This is the floor of a training drone's hub; we need 150 a year. Datum: hub axis, x forward, mm.
- Eight arm brackets, 36 × 47, centred at radius 166, at 22.5° and every 45°: M4 at ±11 along, ±17.5 across; 3 mm dowels at 0, ±17.5.
- Leg saddles at (±127, ±46): M4 at ±7.5 in x.
- Deck posts, M4: (±111, ±62), (±62, −117).
- Standoffs, M4: radius 120 on the axes, 84 on the diagonals.
- Power board: M3, radius 58 on the axes.
- Mast foot, 26 across, at (212, 0): M3 on a 20 circle at 0°, 105°, 255°.
- Side panels 2 thick, inner face at 173, every 45° from 0°: two 14 mm tabs at ±22.
- Cable grommets for 20 mm holes: radius 154 at 130°, 140°, −45°.
- Whip antenna, M6: (148, 0).
- Cable clips, M4: 100 out, 7 left of each arm.

A level landing pushes each saddle up with 760 N; one skid first, 2.7 kN.

Arms, legs and battery deck all bolt to this plate, so it is one flat piece, routed from 3 mm 7075 with all its holes in one setting. That keeps the eight arms true to each other. The dowel holes are 3.05 mm, close enough to aim each bracket, while the M4 holes are 4.5 mm and only clamp.

The saddles decide alloy and thickness. Each sits 13 mm inboard of a bracket's inner face. Taking a 50 mm strip, a level landing gives 760 × 13 / 75 mm³ = 132 MPa. One skid first gives about 470 MPa, just under what 7075 yields at, so that case needs a test. A 2 mm plate would bend.

The outline is flat across each bracket and runs straight between them, with 6 mm corners. A 28 mm wide tongue reaches forward under the mast foot. The panel slots are 2.2 mm wide with round ends, as a cutter leaves them. The clip holes are tapped in the plate, so no nuts are needed under the wiring.

The model, in FreeCAD:

```python
"""Lower plate."""

import math
import FreeCAD as App
import Part
from FreeCAD import Vector

ARMS = 8
ARM_STEP = 360 / ARMS
ARM_ANGLES = [ARM_STEP * (k + 0.5) for k in range(ARMS)]
UP = Vector(0, 0, 1)
SIDES = (1, -1)
CORNERS = [(1, 1), (-1, 1), (-1, -1), (1, -1)]
CLEAR = {3: 3.4, 4: 4.5, 5: 5.5, 6: 6.6}  # ISO 273 medium
HUB_R = 184  # to the brackets' outer faces
HUB_FLAT = 50
PLATE_T = 3
PANEL_R = 173
PANEL_T = 2
PANEL_PLAY = 0.2
TAB_X = 22
TAB_W = 14
DOME_POST_R, INNER_POST_R = 120, 84
GROMMET_R, GROMMET_ANGLES = 154, (130, 140, -45)  # plus, minus and the lamp's lead; lugs and plug pass through
CLIP_R, CLIP_BOLT_Y = 100, 7  # strain relief of each arm's leads
MAST_X = 212
TONGUE_W = 28
FOOT_PCD = 20
FOOT_BOLT_ANGLES = (0, 105, 255)
WHIP_X = 148
BRACKET_L = 36
BRACKET_R = HUB_R - BRACKET_L / 2
BRACKET_BOLT_X, BRACKET_BOLT_Y = 11, 17.5
BRACKET_BOLTS = [(BRACKET_BOLT_X * i, BRACKET_BOLT_Y * j) for i, j in CORNERS]
BRACKET_DOWELS = [(0, BRACKET_BOLT_Y * s) for s in SIDES]  # aim the arm on the lower plate
DOWEL_D = 3
DOWEL_PLAY = 0.05
HOOP_X = 127
SADDLE_Y = 46
SADDLE_BOLTS = (-7.5, 7.5)
DECK_POSTS = [(111 * i, 62 * j) for i, j in CORNERS] + [(62 * i, -117) for i in SIDES]
BOARD_BOLT_R = 58
RUBBER_GROMMET_HOLE = 20  # hole in this plate


def polar(r, angle):
    return r * math.cos(math.radians(angle)), r * math.sin(math.radians(angle))


def on_each_arm(r, points):
    return [tuple(App.Rotation(UP, a).multVec(Vector(r + x, y, 0)))[:2] for a in ARM_ANGLES for x, y in points]


DOME_POSTS = [polar(DOME_POST_R, 90 * k) for k in range(4)]
INNER_POSTS = [polar(INNER_POST_R, 45 + 90 * k) for k in range(4)]
BOARD_BOLTS = [polar(BOARD_BOLT_R, 90 * k) for k in range(4)]
SADDLES = [(HOOP_X * i, SADDLE_Y * j) for i, j in CORNERS]
SADDLE_SCREWS = [(x + dx, y) for x, y in SADDLES for dx in SADDLE_BOLTS]
FOOT_BOLTS = [polar(FOOT_PCD / 2, a) for a in FOOT_BOLT_ANGLES]
MAST_BOLTS = [(MAST_X + x, y) for x, y in FOOT_BOLTS]
GROMMETS = [polar(GROMMET_R, a) for a in GROMMET_ANGLES]
ROOT_BOLTS = on_each_arm(BRACKET_R, BRACKET_BOLTS)
ROOT_DOWELS = on_each_arm(BRACKET_R, BRACKET_DOWELS)
CLIP_BOLTS = on_each_arm(CLIP_R, [(0, CLIP_BOLT_Y)])
LOWER_HOLES = {DOWEL_D + DOWEL_PLAY: ROOT_DOWELS, CLEAR[3]: BOARD_BOLTS + MAST_BOLTS, CLEAR[4]: ROOT_BOLTS + DOME_POSTS + INNER_POSTS + DECK_POSTS + SADDLE_SCREWS, CLEAR[6]: [(WHIP_X, 0)],
               RUBBER_GROMMET_HOLE: GROMMETS}


def slot(length, width):
    """Plate-thick slot along x, length from centre to centre."""
    x, r = length / 2, width / 2
    wire = Part.Wire([
        Part.LineSegment(Vector(-x, -r, 0), Vector(x, -r, 0)).toShape(),
        Part.Arc(Vector(x, -r, 0), Vector(x + r, 0, 0), Vector(x, r, 0)).toShape(),
        Part.LineSegment(Vector(x, r, 0), Vector(-x, r, 0)).toShape(),
        Part.Arc(Vector(-x, r, 0), Vector(-x - r, 0, 0), Vector(-x, -r, 0)).toShape(),
    ])
    return Part.Face(wire).extrude(UP * PLATE_T)


# outline with the mast's tongue
points = [Vector(*p, 0) for p in on_each_arm(HUB_R, [(0, -s * HUB_FLAT / 2) for s in SIDES])]
plate = Part.Face(Part.makePolygon(points + points[:1])).extrude(UP * PLATE_T)
tongue = slot(MAST_X, TONGUE_W).translated(Vector(MAST_X / 2, 0, 0))
plate = plate.fuse(tongue).removeSplitter()
corners = [e for e in plate.Edges
           if abs(e.CenterOfMass.z - PLATE_T / 2) < 0.01 and e.CenterOfMass.x < MAST_X - 1]
plate = plate.makeFillet(6, corners)

# slots for the panels' tabs
cuts = []
for k in range(ARMS):
    for s in SIDES:
        tab = slot(TAB_W, PANEL_T + PANEL_PLAY).rotated(Vector(0, 0, 0), UP, 90)
        tab = tab.translated(Vector(PANEL_R + PANEL_T / 2, s * TAB_X, 0))
        cuts.append(tab.rotated(Vector(0, 0, 0), UP, ARM_STEP * k))

for d, places in LOWER_HOLES.items():
    cuts += [Part.makeCylinder(d / 2, PLATE_T, Vector(x, y, 0)) for x, y in places]
cuts += [Part.makeCylinder(2, PLATE_T, Vector(x, y, 0)) for x, y in CLIP_BOLTS]  # tapped M4

result = plate.cut(cuts)
Part.show(result)
```
